- The lower of two balance links on one side of a standing wheelchair's lift; it holds the backrest upright.
- Datum: front pivot. The rear pivot is 453.2 mm away.
- Each pivot: a 12 mm pin in a flanged bush, 14 mm outside and 11.6 long with its 0.8 flange, in a 12 mm gap between two plates.
- Swings about 60° with each lift.
- Pull 7 kN when someone leans on the armrest; push 0.8 kN when the lift starts with 100 kg in the harness.
- A sheath round both links leaves 12 mm below the line between the pivots at the tightest point of the swing, or 14 mm round the pivots themselves. The upper link leaves 23 mm above it.
- Indoors, damp cleaning; 600 a year.

The 12 mm gap and the bush's length fix the thickness: 10 mm of plate leaves room for the bush's flange on one side and its end on the other. I laser the link from 6061 and ream both eyes to 14 mm for the pressed bushes.

The eyes are 26 mm across, so 12 × 10 mm of metal stays beside each bore, and 7 kN gives 58 MPa there. The shank between them is 22 mm wide and sees 32 MPa. Pushed, a strip 10 mm thick and 453 mm long buckles sideways at about 6 kN, over seven times the 0.8 kN, so it needs no bracing.

The shank stays within 11 mm of the pivot line and the eyes within 13 mm, so both clear the sheath and the upper link. It has no windows, since the shank is slim already. A 0.5 mm chamfer leads the bushes in, and the link is anodised.

The part in CadQuery (millimetres):

```python
"""Lower link."""

import math
import cadquery as cq


def polar(length, angle, start=(0, 0)):
    return (start[0] + length * math.cos(math.radians(angle)), start[1] + length * math.sin(math.radians(angle)))


PLATE = 10
EDGE = 0.5
BUSH_D = 14
UPPER_FRONT, LOWER_FRONT = (530, 769), (521, 728)
LINK_L = 455
LINK_ANGLE = -42.5
LINK_W = 22
LINK_EYE = 13
UPPER_REAR = polar(-LINK_L, LINK_ANGLE, UPPER_FRONT)
LOWER_REAR = (UPPER_REAR[0] - 12, UPPER_REAR[1] - 47)  # rights the backrest by 9 degrees as it rises
LOWER_L = math.dist(LOWER_FRONT, LOWER_REAR)


def balance_link(length):
    """From its front eye along -x."""
    ends = [(0, 0), (-length, 0)]
    eyes = cq.Workplane("XY").pushPoints(ends).circle(LINK_EYE).extrude(PLATE)
    return (
        cq.Workplane("XY")
        .center(-length / 2, 0)
        .rect(length, LINK_W)
        .extrude(PLATE)
        .union(eyes)
        .faces(">Z")
        .workplane(origin=(0, 0, 0))
        .pushPoints(ends)
        .hole(BUSH_D)
        .edges("%CIRCLE")
        .edges(cq.selectors.RadiusNthSelector(0))
        .chamfer(EDGE)
    )


result = balance_link(LOWER_L)
```
